Between the flat underside of a quadcopter and its strapped-on battery goes a pad that stops the pack from sliding and keeps it off the screw heads. The heads are 5.7 mm across and stand 1.65 mm proud at (±27, ±13.5) and (±18.5, ±5.5) mm from the plate's centre; at (±10, ±10) mm a 6.5 mm access hole must stay open, and the plate is 66 x 41 mm at its widest but only 32 mm wide in the middle. The strap presses the pack on with about 26 N, the pad must stay on the craft when the pack is changed, and we build 300 craft a year.

Grip and stand-off height are the whole task, so the pad is self-adhesive rubber sheet, laser-cut. At 3 mm thick it leaves 3 − 1.65 = 1.35 mm between the screw heads and the pack before the rubber squeezes.

It measures 52 × 30 mm, which keeps it within the plate's 32 mm waist. Eight 6.6 mm holes clear the inner screw heads and the access holes, so every screw can be turned with the pad in place. The outer heads lie at the pad's corners; 8 mm round notches clear them there and avoid thin rings of rubber that would tear.

About 1,200 mm² remains in contact. The strap's 26 N then presses with only 0.02 MPa, so the rubber keeps nearly its full height.

The model, in build123d:

```python
"""Grip pad."""

from build123d import *

POST_X, POST_Y = 27, 13.5
MAT_L, MAT_W, MAT_T, MAT_HOLE, MAT_NOTCH = 52, 30, 3, 6.6, 8  # the grip pad keeps the battery off the screw heads
CORNERS = [(1, 1), (-1, 1), (-1, -1), (1, -1)]  # front left, rear left, rear right, front right
STACK = 20  # spacing of the access holes, in x and in y
ROOT_X, ROOT_Y = 18.5, 5.5  # inner arm screw


def four(x, y):
    return [(sx * x, sy * y) for sx, sy in CORNERS]


with BuildPart() as pad:
    with BuildSketch():
        Rectangle(MAT_L, MAT_W)
        with Locations(*four(POST_X, POST_Y)):
            Circle(MAT_NOTCH / 2, mode=Mode.SUBTRACT)
        fillet(vertices(), 1)
        with Locations(*four(ROOT_X, ROOT_Y), *four(STACK / 2, STACK / 2)):
            Circle(MAT_HOLE / 2, mode=Mode.SUBTRACT)
    extrude(amount=MAT_T)

result = pad.part
```
